- Carries the thigh in a leg exerciser and ties two parallel tubes together beneath it.
- Tubes: 20 mm steel, axes 232 mm apart, running from 23 to 187 mm from the knee axis.
- Already on each tube: a plate lug on the underside, 74 to 98 mm from the knee, and a clamp boss on top at 143 mm.
- The bed and a cover lie close below, so depth is scarce.
- Loads: 150 N of leg. The hip's 520 N thrust enters one tube only, left or right, so the pair tries to rack on every stroke. No other part resists that at this end.
- Millions of slow strokes; plated; a cloth pad lies inside.
- Quantity: 800 a year.

Racking decides this part, not the leg's weight. I make it a wide curved strip of 5 mm S355, laser cut flat, pressed to the radius at both ends and then rolled. Rolls alone would leave the ends flat, just where they must meet the tubes.

The outside radius is 107.5 mm. The band nests between the tubes, touches each from inside and hangs 89 mm below their axes. Each end runs 3° past the line of contact, which gives a lap that can be welded on both sides. Grinding the weld toes helps them against fatigue.

The strip is 87 mm wide under the thigh, to spread the load, and narrows to 32 mm at the tubes. There it lies 125 to 157 mm from the knee, clear of the lugs. Large 45 mm roundings join the two widths without a notch.

I estimate that the stress at the welds swings by 75 MPa a stroke, still to be tested. A 3 mm strip would raise it to at least 75 × 5/3 = 125 MPa, too much for welds over millions of strokes.

The model, in build123d:

```python
"""Thigh band. Rolled about its own y axis; it ties the two thigh tubes together under the leg. Each end laps its tube and is welded on both sides, with the toes ground."""

import math
from build123d import *

def sin(degrees):
    return math.sin(math.radians(degrees))


def cos(degrees):
    return math.cos(math.radians(degrees))


def polar(length, degrees):
    """A step seen along the thigh: x across, z up."""
    return Vector(length * cos(degrees), 0, length * sin(degrees))


RAIL_Y = 116
THIGH_D = 20
BAND_R, BAND_T, BAND_LAP = 107.5, 5, 3  # it alone keeps the one-sided thigh frame from racking
BAND_ENDS, BAND_MIDDLE, BAND_CORNERS = (125, 157), (99, 186), (35, 100)  # knee edge, hip edge
BAND_RISE = math.sqrt((BAND_R + THIGH_D / 2) ** 2 - RAIL_Y**2)  # the band's axis lies this far over the tubes
BAND_HALF = math.degrees(math.atan2(RAIL_Y, BAND_RISE)) + BAND_LAP


def ring(d, wall):
    with BuildSketch() as section:
        Circle(d / 2)
        Circle(d / 2 - wall, mode=Mode.SUBTRACT)
    return section.sketch


BAND_ARC = math.radians(BAND_HALF) * (BAND_R - BAND_T / 2)  # from the middle to an end, in the flat


def band_blank():
    """x runs round the thigh, y along it from the knee."""
    with BuildSketch() as blank:
        half = [(BAND_CORNERS[0], BAND_MIDDLE[0]), (BAND_ARC, BAND_ENDS[0]), (BAND_ARC, BAND_ENDS[1]), (BAND_CORNERS[1], BAND_MIDDLE[1])]
        Polygon(*half, *[(-x, y) for x, y in half[::-1]], align=None)
        fillet([v for v in blank.vertices() if abs(v.X) < BAND_ARC - 1], 45)
    return blank.sketch


middle, blank = BAND_R - BAND_T / 2, band_blank()
with BuildPart() as band:
    for x in (BAND_ARC * sin(k) for k in range(-80, 81, 4)):
        x /= sin(80)
        chord = blank.intersect(Edge.make_line((x * 0.99999, 0), (x * 0.99999, 300))).edges()[0]
        turn = math.degrees(x / middle)
        with BuildSketch(Plane(polar(middle, turn - 90), x_dir=(0, 1, 0), z_dir=polar(1, turn))):
            with Locations((chord.center().Y, 0)):
                Rectangle(chord.length, 4 * BAND_T)
    loft()
    extrude(Plane.XZ * ring(2 * BAND_R, BAND_T), 300, both=True, mode=Mode.INTERSECT)

result = band.part
```
